Ahead of a drone's front crossbeam we have to hold a forward radar (320 g) and a pilot's camera (70 g), steadily enough for both to see straight. Datum: the crossbeam's underside, midway between two M4 threads at x ±70.

- Radar: an upright back face 90 mm ahead, M4 threads at x ±60, 26 mm down. Its lead leaves from the middle of that face.
- Camera yoke: hangs from a level seat 57 mm down, two M3 screws at x ±10, 103 mm ahead.
- Lower cover: M3 screws from below at x ±88, on seats 57 mm down at 105 mm ahead, and 3 mm down at 41 mm ahead.

A 3 g landing puts about 12 N on the two instruments. The space is closed by covers but damp. Annual need: 1,000.

Two level seats with an upright one between them make a stepped sheet with two bends. I use 3 mm 5052-H32, laser-cut, folded and tapped, 196 mm wide. Three millimetres gives the M3 screws of the cover and the yoke six turns of thread, so there are no nuts to reach.

The first flat bolts under the crossbeam, the upright takes the radar, and a short lip below carries the camera and the front of the cover. A 20 mm hole in the upright lets the radar's lead through.

Strength is not the issue. Two 64 mm windows lighten the first flat and leave 68 mm of metal across it. There, 12 N at about 62 mm gives some 7 MPa. The width is kept for stiffness and to reach the cover's outer screws. The sheet is anodised with its threads masked.

The part in FreeCAD (millimetres):

```python
"""Nose bracket. Carries the forward radar and the camera ahead of the crossbeam.
Drawn in the aircraft's coordinates: the brief's datum lies at (0, -431, -150), ahead is -y and up is +z."""

import FreeCAD as App
import Part
from FreeCAD import Vector

FRONT_PIVOT = (237, -413, -108)
BEAM_H = 84
NOSE_RIM = [(146, -556, -176), (157, -549, -176), (238, -490, -104), (200, -250, -22)]
CHIN_WELLS = (88, -536)
BELLY_WELLS = (88, -472)
RADAR_Y = (-558, -521)
RADAR_SCREWS = 60
NOSE_BRACKET_PATH, NOSE_BRACKET_T, NOSE_BRACKET_W = [(-418, -151.5), (-519.5, -151.5), (-519.5, -205.5), (-544, -205.5)], 3, 196
CAMERA_AT = (0, -534, -238)
NOSE_BRACKET_WINDOW = (64, 40, -478)


def both(points):
    """The points and their mirror images, with the first coordinate negated."""
    return [(side * p[0], *p[1:]) for p in points for side in (1, -1)]


def bent(path, thickness, width):
    """Sheet bent in a Z along a centre line of (y, z) points, with an inside radius of one thickness."""
    h = thickness / 2
    (y0, z0), (y1, z1), (y2, z2), (y3, z3) = path
    upper = [(y0, z0 + h), (y1 - h, z1 + h), (y2 - h, z2 + h), (y3, z3 + h)]
    lower = [(y0, z0 - h), (y1 + h, z1 - h), (y2 + h, z2 - h), (y3, z3 - h)]
    points = [Vector(-width / 2, y, z) for y, z in upper + lower[::-1]]
    sheet = Part.Face(Part.makePolygon(points + points[:1])).extrude(Vector(width, 0, 0))
    inside = [lower[1], upper[2]]
    outside = [upper[1], lower[2]]
    for corners, radius in ((inside, thickness), (outside, 2 * thickness)):
        edges = [e for e in sheet.Edges
                 if any(e.CenterOfMass.distanceToPoint(Vector(0, y, z)) < 0.01 for y, z in corners)]
        sheet = sheet.makeFillet(radius, edges)
    return sheet


Y = Vector(0, 1, 0)
Z = Vector(0, 0, 1)


def bores(points, along, d, depth):
    """Cutters for holes that start at the points, each begun 0.5 outside the sheet."""
    return [Part.makeCylinder(d / 2, depth + 0.5, Vector(*p) - along * 0.5, along) for p in points]


FLANGE = BEAM_H / 2
FRONT_UNDER = FRONT_PIVOT[2] - FLANGE
BRACKET_UNDER, CHIN_SEAT = (NOSE_BRACKET_PATH[k][1] - NOSE_BRACKET_T / 2 for k in (0, -1))
NOSE_BRACKET_HOLES = (bores(both([(70, FRONT_PIVOT[1] - 18, FRONT_UNDER - 3)]), Z, 4.3, 3.5)
                      + bores(both([(RADAR_SCREWS, RADAR_Y[1] + 3, NOSE_RIM[0][2])]), -Y, 4.3, 3.5)
                      + bores([(0, RADAR_Y[1] + 3, NOSE_RIM[0][2])], -Y, 20, 3.5)
                      + bores(both([(*CHIN_WELLS, CHIN_SEAT), (*BELLY_WELLS, BRACKET_UNDER)]), Z, 3, 3.5)
                      + bores(both([(10, CAMERA_AT[1], CHIN_SEAT)]), Z, 3, 3.5)
                      + bores(both([(*NOSE_BRACKET_WINDOW[1:], BRACKET_UNDER)]), Z, NOSE_BRACKET_WINDOW[0], 3.5))

bracket = bent(NOSE_BRACKET_PATH, NOSE_BRACKET_T, NOSE_BRACKET_W)
result = bracket.cut(NOSE_BRACKET_HOLES)
Part.show(result)
```
